- Double-acting piston with stem, driving a cam in a gripper. Heights run from its rearmost face in the rear position.
- Cylinder: 50 mm bore, hard-anodised aluminium. Flat stops at height 0 and, in front, at 15.55; travel 7.15. Air enters beside each stop.
- Stem guide: PTFE-lined bush, 14 mm bore, height 19.6 to 24.6. A 14 × 1.8 O-ring runs on the stem at 17.6.
- Cam: ground 14 H7 seat, 2.5 deep, its bottom at 27.5. An M6 × 30 flanged bolt from the rear clamps it with 5.3 kN; flange 13.6 across, head 3.3 high, tip at 33.6. A 6 × 1.5 O-ring seals under the flange.
- It carries a 45 × 2.65 O-ring and a split magnet ring, 49 × 43 × 2, for switches outside the cylinder.
- 0.6 MPa: 1,178 N forward, 1,086 N back, 60 cycles a minute.
- 2,000 a year.

Head and stem are one piece, so there is no joint to seal between them, and rim, grooves and stem are turned in one chucking and run true. The material is 6061-T6: light, not magnetic, and hard anodised for the bush and seals.

The travel between the stops leaves 15.55 − 7.15 = 8.4 mm for the head. That holds the magnet's groove and the seal's groove side by side. The rim is 49.9 across. A pad 20 across and 0.3 high on each face meets the stop, so air can spread over the rest at once.

The bolt's flange sits in a counterbore 3.6 deep, which keeps the 3.3 mm head below the stop face. It bears outside the 10 mm seal recess: 5,300 / 67 mm² = 79 MPa. The stem's end, with its lead-in, has 104 mm² round the 6.4 mm hole and sees 51 MPa. Both are well below the 240 MPa yield.

The part in CadQuery (millimetres):

```python
"""Piston. One piece with its stem; the bolt passes through it from the rear into the cam.

z runs forward along the axis; the brief's height 0 is at z = 9.
"""

import cadquery as cq

RUN = 0.03  # running play of the stem in its bush
COAT_UM = 25  # undyed hard anodising, half of which grows outward
COAT = COAT_UM / 1000  # what it adds to the stem's diameter
LEAD = 0.5  # lead-in chamfers
CLIP_Z, CLIP_T = 2.5, 1.5  # snap ring behind the cylinder's rear cap; with the cap's thickness it sets the piston's z
CAP_T = 5
CAP_Z = CLIP_Z + CLIP_T
SEAL_LEAD_W, SEAL_LEAD_L = 0.4, 1.1  # 20 degree lead-in for the stem's seal
PISTON_D, PISTON_T, PISTON_BREAK = 49.9, 8.4, 0.2
PISTON_Z = CAP_Z + CAP_T
PAD_D, PAD_H = 20, 0.3  # stop pads, which keep an air gap on both faces
STEM_D = 14  # f7 once coated
PILOT_L = 2.5  # the stem's end stands in a ground 14 H7 bore of the cam
PISTON_GROOVE = (45.4, 3.2, 14.7)
BOLT_RECESS_D = 10
BOLT_RECESS_H = 1.2
MAGNET_GROOVE = (43, 2.2, 11.2)
BOLT_HOLE, BOLT_CBORE_D, BOLT_CBORE_H = 6.4, 14.5, 3.6
CAM_Z = 34


def groove_points(groove, land_d):
    """A seal groove's corners in a turned profile, from the rear forward."""
    d, width, z = groove
    return [(land_d / 2, z - width / 2), (d / 2, z - width / 2), (d / 2, z + width / 2), (land_d / 2, z + width / 2)]


def piston_front():
    """The turned outline from the rim over the stop pad to the stem's end, whose lead-in lies inside the cam."""
    pad, end = PISTON_Z + PISTON_T, CAM_Z + PILOT_L
    rim, stem = PISTON_D / 2, (STEM_D - RUN - COAT) / 2
    return [
        (rim, pad - PAD_H - PISTON_BREAK), (rim - PISTON_BREAK, pad - PAD_H), (PAD_D / 2 + PAD_H, pad - PAD_H), (PAD_D / 2, pad),
        (stem, pad), (stem, end - SEAL_LEAD_L), (stem - SEAL_LEAD_W, end),
    ]


rim, rear = PISTON_D / 2, PISTON_Z + PAD_H
piston = (
    cq.Workplane("XZ")
    .polyline([
        (0, PISTON_Z), (PAD_D / 2, PISTON_Z), (PAD_D / 2 + PAD_H, rear), (rim - PISTON_BREAK, rear), (rim, rear + PISTON_BREAK),
        *groove_points(MAGNET_GROOVE, PISTON_D), *groove_points(PISTON_GROOVE, PISTON_D),
        *piston_front(), (0, CAM_Z + PILOT_L),
    ])
    .close()
    .revolve(360, (0, 0, 0), (0, 1, 0))
    .faces("<Z").workplane()
    .cboreHole(BOLT_HOLE, BOLT_CBORE_D, BOLT_CBORE_H)
    .faces("<Z").workplane()
    .hole(BOLT_RECESS_D, BOLT_CBORE_H + BOLT_RECESS_H)
    .faces("<Z").edges(cq.selectors.RadiusNthSelector(0))
    .chamfer(LEAD)
)

result = piston
```
